Each of the two columns of a router's bridge needs a foot that spreads its load and lets it be levelled on an uneven workshop floor. The column is a welded steel box of 9.53 mm plate; its lower end measures 580 mm along the bridge and 830 mm front to back, centred on this part. At worst it brings down 19 kN, acting 180 mm in front of its middle. Levelling must be done with a spanner after the column stands, on loose round pads 88 mm across. The column's lower edge is about 48 mm above the floor. For 30 machines, 60 are made a year.

A flat plate that projects beyond the walls gives a weld all round and puts the levelling screws where a spanner reaches them. It is plasma cut from 31.75 mm S235, then drilled and tapped in a jig.

Four M24 threads lie at ±370 and ±340 mm. That is 80 mm outside the column's side walls, with room for lock nut and spanner. The load falls well inside them: the front pair carries 19 × 520/680 = 14.5 kN, or 7.3 kN a screw.

Bending at the wall is 7.3 kN × 80 mm = 584 N m. Over an assumed 160 mm of plate that is 22 MPa. The thickness also gives the M24 thread 1.3 diameters, so no nut is needed below.

At 850 × 920 mm, the plate leaves 45 mm for the weld at front and back.

CAD program (CadQuery, mm):

```python
"""Column shoe."""

import cadquery as cq

T32 = 31.75
SHOE = (850, 920)
SHOE_SCREWS = [(x, y) for x in (-370, 370) for y in (-340, 340)]

result = (
    cq.Workplane("XY")
    .box(*SHOE, T32, centered=(True, True, False))
    .edges("|Z")
    .fillet(10)
    .faces(">Z")
    .workplane(origin=(0, 0, T32))
    .pushPoints(SHOE_SCREWS)
    .hole(24)
)
```
